Design the small black window that lets a toy robot's gesture sensor look out of its chest. Three of them sit side by side, 9.5 mm apart: two pass infrared light out and one lets it back in, and none may show what is behind it.

The datum is a ring-shaped seat inside the chest wall. Ahead of it is a round hole, 8.3 mm across and narrowing to 8.2 mm, with its mouth at the seat flared to 8.9 mm; behind it is a recess of 9.6 mm. The chest's skin crosses the hole's axis about 5 mm ahead of the seat and leans about 24° there. At the two emitters a black sleeve, 5 mm outside, comes from behind on the same axis and ends 0.4 mm ahead of the seat. Children's fingers will poke at the window, and it must not push through or scratch where the light passes. Yearly need: 300,000.

Black polycarbonate that passes infrared does the optical job without a coating, and it is tough enough for poking fingers. It is injection moulded.

The window goes in from inside. A finger pushes it inward, so the flange has to be bonded to the seat; it is 9.3 mm across and 1 mm thick, which the recess and the close neighbours allow. The hole's flared mouth leaves only 0.2 mm of the flange's width on the seat itself, so the glue has to fill the flare as well. One side of the flange has a flat 0.5 mm deep for the gate, so its remains can't touch the recess. Along most of this flat the flange doesn't reach the seat, and only the glue in the flare holds it there.

The shank is about 8 mm across and ends in a rim cut at 24° to follow the chest. The lens lies below this rim, 1 mm at the centre, where fingers and table tops scratch it less. It is 2.3 mm thick in the middle and thinner toward its edge.

From behind, a hollow 5.6 mm across takes the sleeve 1.4 mm deep, so little stray light leaks out sideways. The sleeve stops 1.6 mm short of the lens.

CAD program (build123d, mm):

```python
"""Window."""

import math
from build123d import *

DRAFT = 0.75  # degrees, where a feature gives no other
GATE_ROOM = 0.5  # for what is left of a gate
WINDOW_D = 8


def tan(degrees):
    return math.tan(math.radians(degrees))


def spot(axis, at, along):
    """The point at a place along "x", "y" or "z", with its other two coordinates in their usual order."""
    point = list(at[:2])
    point.insert("xyz".index(axis), along)
    return Vector(*point)


def outline(corners, lay):
    """A closed wire through corners (u, v) or (u, v, radius); lay(u, v) puts them in space."""
    points, runs = [lay(*corner[:2]) for corner in corners], []
    for k, (point, corner) in enumerate(zip(points, corners)):
        if len(corner) < 3 or corner[2] <= 0:
            runs.append([point])
            continue
        back, on = (points[k - 1] - point).normalized(), (points[(k + 1) % len(points)] - point).normalized()
        half, r = math.acos(back.dot(on)) / 2, corner[2]
        runs.append([point + back * (r / math.tan(half)), point + (back + on).normalized() * (r / math.sin(half) - r), point + on * (r / math.tan(half))])
    edges = []
    for run, following in zip(runs, runs[1:] + runs[:1]):
        edges += [Edge.make_three_point_arc(*run)] if len(run) > 1 else []
        edges.append(Edge.make_line(run[-1], following[0]))
    return Wire(edges)


def grown(corners, by):
    """The same corners with every side moved outward."""
    points, moved = [Vector(*corner[:2]) for corner in corners], []
    sense = math.copysign(1, sum(a.cross(b).Z for a, b in zip(points, points[1:] + points[:1])))
    for k, (point, corner) in enumerate(zip(points, corners)):
        a, b = (point - points[k - 1]).normalized(), (points[(k + 1) % len(points)] - point).normalized()
        point = point + (a + b).cross(Vector(0, 0, sense)) * (by / (1 + a.dot(b)))
        moved.append((point.X, point.Y, *(max(r + by * math.copysign(1, sense * a.cross(b).Z), 0.2) for r in corner[2:] if r)))
    return moved


def oblong(u0, u1, v0, v1, r=0):
    return [(u0, v0, r), (u1, v0, r), (u1, v1, r), (u0, v1, r)]


def slab(axis, corners, start, end, draft=DRAFT):
    """A prism along an axis; it has these corners at start, and widens toward end by the draft."""
    near = outline(corners, lambda u, v: spot(axis, (u, v), start))
    if not draft:
        return Solid.extrude(Face(near), spot(axis, (0, 0), end - start))
    return Solid.make_loft([near, outline(grown(corners, abs(end - start) * tan(draft)), lambda u, v: spot(axis, (u, v), end))], ruled=True)


def turned(axis, at, corners):
    """A solid of revolution from corners (radius, place along the axis, and a fillet radius if any)."""
    return Solid.revolve(Face(outline(corners, lambda r, h: spot(axis, (at[0], at[1] - r), h))), 360, Axis(spot(axis, at, 0), spot(axis, (0, 0), 1)))


def pin(axis, at, d, start, end, draft=DRAFT, lead=0):
    """A round post or hole, d across at start, that widens toward end by the draft; lead chamfers a post's tip, or flares a hole's mouth if negative."""
    step = math.copysign(abs(lead), end - start)
    tip = [(d / 2 - lead, start), (d / 2, start + step)] if lead else [(d / 2, start)]
    return turned(axis, at, [(0, start), *tip, (d / 2 + abs(end - start - step) * tan(draft), end), (0, end)])


def past(axis, place, way=1):
    """All that lies beyond a place on an axis."""
    return slab(axis, oblong(-300, 300, -300, 300), place, place + 300 * way, 0)


def cut(*tools):
    add(list(tools), mode=Mode.SUBTRACT)


d = WINDOW_D
face = -5.3
slant = 24
lens = -3.3

flange_d = d + 1.3
with BuildPart() as window:
    add(pin("y", (0, 0), d - 0.15, face - d, 0, 0.6) - Pos(0, face, 0) * Rot(-slant, 0, 0) * past("y", 0, -1))
    add(pin("y", (0, 0), flange_d, 0, 1, 0))
    cut(past("x", flange_d / 2 - GATE_ROOM))  # a flat on the flange for the gate
    cut(turned("y", (0, 0), [(0, lens - 1), (d / 2 - 2.2, lens - 0.8, 2), (d / 2 - 1.2, lens + 0.3), (d / 2 - 0.95, face - d), (0, face - d)]))
    cut(pin("y", (0, 0), d - 2.4, 1.01, lens + 1.3, -2))

result = window.part
```
